The lower end of a robot's shin has to straddle the ankle and take the torque of two servos. The datum is the middle of the ankle axis, with x forward and z up.

- Two aluminium tubes come down from the knee, 16 mm outside, at x = 13 and y = ±17. They end at z = 84, and each has a 4 mm cross hole 15 mm from its end. Knee and ankle axes must come out parallel.
- Drive discs: one each side, notched, 31 mm across and 4 mm thick, with inner faces at y = ±47.75. The servo horns are in place first; each has a 10 mm pilot. Seven M2.5 screws on a 22 mm circle clamp each disc to its horn, and go in from outside.
- The ankle block between them is 94.5 mm wide. Its rear corner is at x = -64, z = 43, and passes overhead when the toe points down by up to 95°.
- A fan's nose on the foot is at x = 92, z = 27; the toe rises by up to 52°. Round the nose is the fan's lip, 84 mm across with its top at z = 10. The foot also rolls by up to 25° either way, about its own lengthwise axis through the datum, which rises with the toe.
- Stall torque is 26 N m for both sides together. Leads are tied to the cheeks.
- Make four a year.

Two swinging neighbours place the web. The block's rear corner sweeps a radius of √(64² + 43²) = 77 mm, so the web's underside lies 81 mm above the ankle. With the toe raised 52°, the fan's nose comes to within about 4 mm of the web's front edge. With the foot rolled 25° as well, the fan's lip passes the web's lower front edge by only about 0.5 mm, so the web can't grow forward. That is too little: sintering scatter is about ±0.3 mm on the fork alone, the foot's printed parts add theirs, and half a degree more toe closes the gap too. The web's lower front edge must be filed to a radius of 4 mm, where 2 is drawn; that opens the gap to about 1 mm and leaves 2.4 mm of wall at the hollow. No stop marks the limits, so then swing the foot by hand with the servos' torque off, to 52° and to 25° each way by their encoders, before they drive it there.

The cheeks are 9 mm thick, with inner faces at ±48.25 mm, 1 mm clear of the block. They lean forward from the ankle to the tubes. A groove inside each keeps a cable tie out of that gap.

The tubes are bonded in sockets 20 mm deep. The bores are 16.4 mm, so a gauge can set the axes parallel before the epoxy hardens; a spring pin then crosses each tube. If the walls alone take the stall torque, they see 6 × 12,900 / (16 × 20²) = 12 MPa. Half that depth would give 48 MPa, too much for the nylon.

I sinter the fork in PA12, lying flat so that the layers run round it. Cheeks and web are hollow, with holes for the powder.

CAD program (FreeCAD, mm):

```python
"""Ankle fork. The origin is the middle of the knee axis, 220 above the ankle axis; x is forward and z up."""

import math
import FreeCAD as App
import Part
from FreeCAD import Vector

SHIN = 220
SINK = {2.5: 5.2, 3: 6.4}
LEAD_IN = 0.5
LEG_SERVO_DEPTH = 44  # roll and pitch axes: the case of the XM540-W270
HORN_FACE = 3.5
HORN_PCD = 22
PILOT_D = 10
PILOT_H = 2
HUB_D = 31
HUB_T = 4
HUB_PROUD = 0.5
HUB_NOTCH_D = 5
HUB_CORNER = 1
BOND = 0.1
HUB_SCREW_SEAT = HORN_FACE + HUB_T
SERVO_PLAY = 0.25
PITCH_FACE = LEG_SERVO_DEPTH + SERVO_PLAY  # pitch servos' faces from the leg's middle
CHEEK_R = 21
CHEEK_T = 9
CHEEK_EDGE = 2
CORE_W, SKIN, CORE_START, POWDER_HOLE = 32, 2.5, 18.5, 4  # hollows in cheeks and webs
CHEEK_FACE = HORN_FACE + HUB_PROUD  # a cheek's inside, from the servo's face
CHEEK_IN = PITCH_FACE + CHEEK_FACE
CHEEK_OUT = CHEEK_IN + CHEEK_T
HUB_HOLE, PILOT_PLAY = 6, 0.4
RECESS_D = 29
SIDE_RECESS = 0.6
PIN_D = 4
KNEE_WEB_UNDER = -79
POST_X, POST_Y, POST_D, POST_SPAN = 13, 17, 16, 48  # span: from web to web
POST_BOSS_D = 28
POST_BOSS_TAPER = 0.5
POST_BOSS_BLEND = 2
FORK_BOSS_H = 11
POST_PIN_AT = 15
POST_VENT = 5.5
GLUE_HOLE = 3
GLUE_HOLE_BACK = 4
POST_FLOOR = 3
POST_PLAY = 0.4
FORK_TOP = KNEE_WEB_UNDER - POST_SPAN
FORK_WEB, FORK_WEB_X, FORK_BEND = FORK_TOP - 12, 11, 28 - SHIN
FORK_HOLE_X, FORK_HOLE_Z = 9, FORK_WEB + 3.5
POST_BOTTOM = FORK_WEB + POST_FLOOR
WEB_CORE_L, POST_COLUMN_D = 86, 24
TIE_W = 2.5
TIE_T = 1
ANKLE_TIE_Z = 26 - SHIN
TIE_GROOVE_W, TIE_GROOVE = TIE_W + 1, TIE_T + 0.3  # inside a cheek, so that its tie stays out of the joint's running gap
CENTRE = [(0, 0)]
SIDES = (1, -1)


def facing(origin, z, y):
    """The place at origin whose own z and y point these ways."""
    y, z = Vector(*y), Vector(*z)
    return App.Placement(Vector(*origin), App.Rotation(y.cross(z), y, z, "ZYX"))


def circle_of(diameter, count, start=0):
    turns = [math.radians(start + 360 * k / count) for k in range(count)]
    return [(diameter / 2 * math.cos(a), diameter / 2 * math.sin(a)) for a in turns]


HORN_HOLES = circle_of(HORN_PCD, 8)
HUB_NOTCHES = [(x, y) for x, y in circle_of(HUB_D, 8, 22.5) if y < HUB_D / 4]
POSTS = [(POST_X, s * POST_Y) for s in SIDES]
# the ankle's servos, with y toward the cheeks' tips
ANKLE_SERVOS = [facing((0, s * PITCH_FACE, -SHIN), (0, s, 0), (0, 0, -1)) for s in SIDES]
SIDEWAYS = {s: facing((0, 0, 0), (0, s, 0), (0, 0, 1)) for s in SIDES}
FORK_PINS = [facing((x, y, POST_BOTTOM + POST_PIN_AT), (1, 0, 0), (0, 0, 1)) for x, y in POSTS]


def fork_middle(z):
    """The x of the middle of the fork's slanted cheek."""
    return FORK_WEB_X * (z - FORK_BEND) / (FORK_TOP + 1 - FORK_BEND)


def rods(place, d, z0, z1, points=CENTRE):
    """Round bosses or bores along the z of a place."""
    return [Part.makeCylinder(d / 2, z1 - z0, Vector(x, y, z0)).transformed(place.toMatrix()) for x, y in points]


def lead_in(place, d, z, points=CENTRE, way=1):
    """A chamfer at the mouth of a bore that opens toward +z (way 1) or -z of its place."""
    low, high = (d / 2 - LEAD_IN, d / 2 + LEAD_IN)[::way]
    base = z - way * LEAD_IN - LEAD_IN
    return [Part.makeCone(low, high, 2 * LEAD_IN, Vector(x, y, base)).transformed(place.toMatrix()) for x, y in points]


def both(half):
    return -half, half


def line(a, b):
    return Part.LineSegment(a, b).toShape()


def arc(a, b, c):
    return Part.Arc(a, b, c).toShape()


def rounded(before, corner, after, radius):
    """The start, middle and end of the arc that rounds a corner."""
    a, b = (before - corner).normalize(), (after - corner).normalize()
    half = a.getAngle(b) / 2
    back = radius / math.tan(half)
    middle = (a + b).normalize()
    return corner + a * back, corner + middle * (radius / math.sin(half) - radius), corner + b * back


def outline(points, radius=0, square=0):
    """A face through the points; its corners are rounded, but for the first few that stay square."""
    points = [Vector(*p) for p in points]
    count = len(points)
    corners = []
    for k, p in enumerate(points):
        if radius and k >= square:
            corners.append(rounded(points[k - 1], p, points[(k + 1) % count], radius))
        else:
            corners.append((p,))
    edges = []
    for k, corner in enumerate(corners):
        if len(corner) == 3:
            edges.append(arc(*corner))
        edges.append(line(corner[-1], corners[(k + 1) % count][0]))
    return Part.Face(Part.Wire(edges))


def sharp_edges(yoke):
    """The edges at which two faces meet at an angle: all but those that run straight across a cheek or the web."""
    return [
        e for e in yoke.Edges
        if abs(e.tangentAt(e.FirstParameter).x) < 0.999 and abs(e.Length - CHEEK_T) > 0.001
    ]


def hub_outline(z, play=0):
    """The notched rim of a cheek hub, grown by a play."""
    rim, notch, corner = HUB_D / 2 + play, HUB_NOTCH_D / 2 - play, HUB_CORNER + play
    reach = rim - corner
    swing = math.acos((reach ** 2 + (HUB_D / 2) ** 2 - (notch + corner) ** 2) / (reach * HUB_D))

    def polar(r, a):
        return Vector(r * math.cos(a), r * math.sin(a), z)

    turns = [math.atan2(y, x) for x, y in HUB_NOTCHES]
    edges = []
    for a, following in zip(turns, turns[1:] + turns[:1]):
        centre = polar(HUB_D / 2, a)
        arcs = []
        for turn in (a - swing, a + swing):
            c = polar(reach, turn)
            outer = polar(rim, turn)
            inner = centre + (c - centre).normalize() * notch
            middle = c + ((outer - c) + (inner - c)).normalize() * corner
            arcs.append((outer, middle, inner))
        first, last = arcs
        gap = (following - a) % (2 * math.pi)
        edges.append(arc(*first))
        edges.append(arc(first[2], polar(HUB_D / 2 - notch, a), last[2]))
        edges.append(arc(*last[::-1]))
        edges.append(arc(last[0], polar(rim, a + gap / 2), polar(rim, following - swing)))
    return Part.Face(Part.Wire(edges))


def pilot_way(z, width, length):
    """The horn's pilot slides to the axis along this slot, from a flared mouth toward +y."""
    w, flare = width / 2, length - math.tan(math.radians(70))
    half = [(w, 0), (w, flare), (w + 1, length), (w + 1, length + 5)]
    return outline([(x, y, z) for x, y in half] + [(-x, y, z) for x, y in reversed(half)])


def horn_seat(place, thick=CHEEK_T, recess=SIDE_RECESS):
    """The pocket for a cheek's hub and the groove for the horn's pilot
    Outside lie a recess and the holes through which the horn screws go in."""
    outside = CHEEK_FACE + thick
    pocket = hub_outline(CHEEK_FACE, 2 * BOND).extrude(Vector(0, 0, HUB_SCREW_SEAT + BOND - CHEEK_FACE))
    way = pilot_way(CHEEK_FACE, PILOT_D + 2 * PILOT_PLAY, CHEEK_R).extrude(Vector(0, 0, PILOT_H))
    cuts = [pocket.transformed(place.toMatrix())]
    cuts += lead_in(place, HUB_D + 4 * BOND, CHEEK_FACE - LEAD_IN / 2, way=-1)
    cuts.append(way.transformed(place.toMatrix()))
    cuts += rods(place, HUB_HOLE, HUB_SCREW_SEAT, outside)
    cuts += rods(place, SINK[2.5], HUB_SCREW_SEAT, outside, HORN_HOLES)
    cuts += rods(place, RECESS_D, outside - recess, outside)
    return cuts


def core(place, inside, thick, spine):
    """The hollow of a plate that lies on z = inside of a place, along a line of (x, y)."""
    z = inside + SKIN
    corners = [(x + CORE_W / 2, y, z) for x, y in spine] + [(x - CORE_W / 2, y, z) for x, y in reversed(spine)]
    return outline(corners, POWDER_HOLE).extrude(Vector(0, 0, thick - 2 * SKIN)).transformed(place.toMatrix())


def cheek_outline(y, tip_z, root):
    """A cheek's outline: a half round about its axis at tip_z, joined to the corners of its root, which run from +x to -x."""
    p = [Vector(x, y, z) for x, z in [(CHEEK_R, tip_z), *root, (-CHEEK_R, tip_z)]]
    front = rounded(p[0], p[1], p[2], CHEEK_R / 2)
    back = rounded(p[3], p[4], p[5], CHEEK_R / 2)
    return Part.Face(Part.Wire([
        line(p[0], front[0]),
        arc(*front),
        line(front[2], p[2]),
        line(p[2], p[3]),
        line(p[3], back[0]),
        arc(*back),
        line(back[2], p[5]),
        arc(p[5], Vector(0, y, tip_z - CHEEK_R), p[0]),
    ]))


def pitch_yoke(side, tip, web, under, bevel):
    """Two cheeks of this side shape, joined by a web between two heights; tip is a height beyond the cheeks' ends."""
    def block(y, bend, top, cut):
        points = [(-y, tip), (y, tip), (y, bend), (y - cut, top), (cut - y, top), (-y, bend)]
        face = outline([(-3 * CHEEK_R, a, b) for a, b in points], 5, square=2)
        return face.extrude(Vector(6 * CHEEK_R, 0, 0))

    outer = block(CHEEK_OUT, under - bevel, under, bevel)
    inner = block(CHEEK_IN, web - 6, web, 6)
    yoke = outer.cut(inner).common(side).removeSplitter().Solids[0]
    return yoke.makeFillet(CHEEK_EDGE, sharp_edges(yoke))


def tie_groove(s, tie_z):
    """The groove for a tie on the inside of a cheek."""
    floor = CHEEK_IN + TIE_GROOVE
    half = [(CHEEK_R - CHEEK_EDGE, floor), (CHEEK_R + 1, floor + CHEEK_EDGE + 1), (CHEEK_R + 1, CHEEK_IN - 1)]
    z = tie_z - TIE_GROOVE_W / 2
    groove = [(x, s * y, z) for x, y in half] + [(-x, s * y, z) for x, y in reversed(half)]
    return outline(groove).extrude(Vector(0, 0, TIE_GROOVE_W))


def post_boss(x, y, z, height):
    """The boss of a post's socket, blended into the web at height z."""
    r = POST_BOSS_D / 2
    foot = r + POST_BOSS_BLEND + 2 * BOND
    section = [(0, height), (0, -1), (foot, -1), (foot, 0), (r, 0), (r - POST_BOSS_TAPER, height)]
    face = outline([(a, 0, b) for a, b in section], POST_BOSS_BLEND, square=4)
    return face.revolve(Vector(0, 0, 0), Vector(0, 0, 1), 360).translated(Vector(x, y, z))


def post_bores(place, height, web_t, pins):
    """The bores of two sockets for the shin posts, along z of the place.
    A post is bonded over the socket's whole depth and pinned across; the epoxy goes in at the side, and the air leaves through the floor."""
    r, floor = POST_BOSS_D / 2, POST_FLOOR - web_t
    cuts = []
    for x, y in POSTS:
        glue = place * App.Placement(Vector(x, y, height - GLUE_HOLE_BACK), App.Rotation())
        cuts += rods(glue * SIDEWAYS[1 if y > 0 else -1], GLUE_HOLE, 0, r)
    cuts += rods(place, POST_D + POST_PLAY, floor, height, POSTS)
    cuts += lead_in(place, POST_D + POST_PLAY, height, POSTS)
    cuts += rods(place, POST_VENT, -web_t, floor, POSTS)
    for pin in pins:
        cuts += rods(pin, PIN_D, *both(r + 0.5))
        cuts += lead_in(pin, PIN_D, r)
    return cuts


root = FORK_TOP + 1
side = [(CHEEK_R, FORK_BEND), (FORK_WEB_X + CHEEK_R, root), (FORK_WEB_X - CHEEK_R, root), (-CHEEK_R, FORK_BEND)]
side_shape = cheek_outline(-CHEEK_OUT - 1, -SHIN, side).extrude(Vector(0, 2 * CHEEK_OUT + 2, 0))
fork = pitch_yoke(side_shape, -SHIN - CHEEK_R - 1, FORK_WEB, FORK_TOP, 6)

# hollows in both cheeks and the web
web_place = App.Placement(Vector(0, 0, FORK_TOP), App.Rotation())
web_t = FORK_TOP - FORK_WEB
spine = [(0, CORE_START - SHIN), (fork_middle(FORK_WEB - 8), FORK_WEB - 8)]
hollows = [core(SIDEWAYS[s], CHEEK_IN, CHEEK_T, [(-s * x, z) for x, z in spine]) for s in SIDES]
hollows.append(core(web_place, -web_t, web_t, [(FORK_WEB_X, y) for y in both(WEB_CORE_L / 2)]))
fork = fork.cut(hollows)

# the skin stays as thick behind a tie's groove; a column stands round each post
added = []
for s in SIDES:
    w, h = CORE_W / 2 + CHEEK_EDGE, TIE_GROOVE_W / 2 + SKIN
    slab = Part.makeBox(2 * w, 2 * h, SKIN, Vector(-w, ANKLE_TIE_Z - h, CHEEK_IN + TIE_GROOVE))
    added.append(slab.transformed(SIDEWAYS[s].toMatrix()))
added += rods(web_place, POST_COLUMN_D, -web_t, 0, POSTS)
added += [post_boss(x, y, FORK_TOP, FORK_BOSS_H) for x, y in POSTS]
fork = fork.fuse(added).removeSplitter()

# a hole at each end of a cheek's hollow lets the powder out
inward = POWDER_HOLE / 2 + 0.5
for s in SIDES:
    exits = [(-s * x, z + way * inward) for (x, z), way in zip(spine, SIDES)]
    fork = fork.cut(rods(SIDEWAYS[s], POWDER_HOLE, CHEEK_IN - SKIN, CHEEK_IN + CHEEK_T / 2, exits))
    fork = fork.cut(tie_groove(s, ANKLE_TIE_Z))

for place in ANKLE_SERVOS:
    fork = fork.cut(horn_seat(place))
fork = fork.cut(post_bores(web_place, FORK_BOSS_H, web_t, FORK_PINS))
for s in SIDES:  # two holes in each end of the web, which let its powder out
    holes = [(x - s * FORK_WEB_X, FORK_HOLE_Z) for x in both(FORK_HOLE_X)]
    fork = fork.cut(rods(SIDEWAYS[s], POWDER_HOLE, WEB_CORE_L / 2 - POWDER_HOLE, CHEEK_OUT + 1, holes))

result = fork.removeSplitter()
Part.show(result)
```
